- A double gear that turns freely on a fixed 2 mm steel pin and passes torque to the output gear of four small drives in a floor robot.
- Datum: the outer face of its large wheel.
- Input, module 0.6, facing 0 to 3 mm: in three drives a 12-tooth pinion, shift +0.35, at 14.4 mm; in the fourth a 30-tooth gear without shift, at 19.59 mm.
- Output: module 0.8, shift −0.35. Three drives have 28 teeth at 16.0 mm, one has 24 teeth at 14.4 mm. Their teeth lie between 3.6 and 8.5 mm.
- Step-down at the input 3:1 from the pinion, 6:5 from the 30-tooth gear; at the output 7:3 or 2:1.
- Fixed shoulders on the pin at −0.15 and 8.65 mm. One of the 28-tooth drives lacks the first: there another gear turns on the same pin, and its end lies at −0.4 mm.
- Peak torque 0.26 N·m; up to 2,600 rpm at lower load.
- Greased, closed case.
- 200,000 a year.

One shape has to serve all four drives, so only its neighbours and their centre distances change. The ratios give a 36-tooth wheel of module 0.6 and a 12-tooth pinion of module 0.8.

The pinion sets the strength: 0.26 N·m / 4.8 mm is 54 N. Over 4.8 mm of engaged width, with a form factor of 0.32, the root sees 44 MPa. Module 0.6 on the same face would see well over that, hence the coarser teeth here. Acetal takes this as a short peak and slides well on steel.

Moulding both gears in one piece leaves no joint to slip. The wheel is 3 mm thick. A ring 1.2 mm deep in its inner face leaves a 1.8 mm web, which evens out the shrinkage beside the hub. The ring starts at 12 mm diameter, just outside the pinion's tips at 11.76 mm. At 11.4 mm the tips would overhang it by 0.18 mm a side, and it couldn't be drawn from the mould.

The 2.15 mm bore runs freely on the pin. The overall length of 8.5 mm leaves 0.15 mm of play at each fixed shoulder, and 0.4 mm to the gear that shares the pin in one drive.

CAD program (FreeCAD, mm):

```python
"""Last cluster gear."""

import math
import FreeCAD as App
import Part
from FreeCAD import Vector

WHEEL_36 = (0.6, 36, -0.35)
COARSE_PINION = (0.8, 12, 0.35)
BACKLASH = 0.15
GEAR_BORE = 2.15
GEAR_W = 3
LAST_CLUSTER_L = 8.5


def polar(r, angle):
    return Vector(r * math.cos(math.radians(angle)), r * math.sin(math.radians(angle)), 0)


def turned(*profile):
    """The (radius, z) profile revolved about z."""
    points = [Vector(r, 0, z) for r, z in profile]
    face = Part.Face(Part.makePolygon(points + points[:1]))
    return face.revolve(Vector(0, 0, 0), Vector(0, 0, 1), 360)


def teeth(gear):
    """Involute spur teeth, the first one on +x."""
    module, count, shift = gear
    pitch, pressure = module * count / 2, math.radians(20)
    base, tip, root = pitch * math.cos(pressure), pitch + module * (1 + shift), pitch - module * (1.25 - shift)

    def involute(a):
        return math.tan(a) - a

    def half(r):
        return math.degrees((math.pi / 2 + 2 * shift * math.tan(pressure) - BACKLASH / 2) / count
                            + involute(pressure) - involute(math.acos(min(base / r, 1))))

    start = base if base > root + 0.15 else root
    middle = start + 0.4 * (tip - start)
    edges = []
    for k in range(count):
        turn = 360 * k / count
        rising = [polar(r, turn - half(r)) for r in (start, middle, tip)]
        falling = [polar(r, turn + half(r)) for r in (tip, middle, start)]
        root_in = polar(root, turn - half(root))
        root_out = polar(root, turn + half(root))
        root_next = polar(root, turn + 360 / count - half(root))
        if start > root:
            edges.append(Part.LineSegment(root_in, rising[0]).toShape())
        edges.append(Part.Arc(*rising).toShape())
        edges.append(Part.LineSegment(rising[-1], falling[0]).toShape())
        edges.append(Part.Arc(*falling).toShape())
        if start > root:
            edges.append(Part.LineSegment(falling[-1], root_out).toShape())
        edges.append(Part.LineSegment(root_out, root_next).toShape())
    return Part.Face(Part.Wire(edges))


pinion = COARSE_PINION
length = LAST_CLUSTER_L

wheel = teeth(WHEEL_36).extrude(Vector(0, 0, GEAR_W))

# starts outside the pinion's tips, so that the mould can draw it
depth = 1.2
lean = depth * math.tan(math.radians(3))
pocket = turned((12 / 2, GEAR_W), (17 / 2, GEAR_W),
                (17 / 2 - lean, GEAR_W - depth), (12 / 2 + lean, GEAR_W - depth))
body = wheel.cut(pocket)

boss = teeth(pinion).extrude(Vector(0, 0, length - GEAR_W))
boss.translate(Vector(0, 0, GEAR_W))
body = body.fuse(boss).removeSplitter()

# cored hole, with a lead-in at the mouth
lead = 0.3
bore = turned((0, length), (GEAR_BORE / 2 + lead, length), (GEAR_BORE / 2, length - lead),
              (GEAR_BORE / 2, 0), (0, 0))

result = body.cut(bore)
Part.show(result)
```
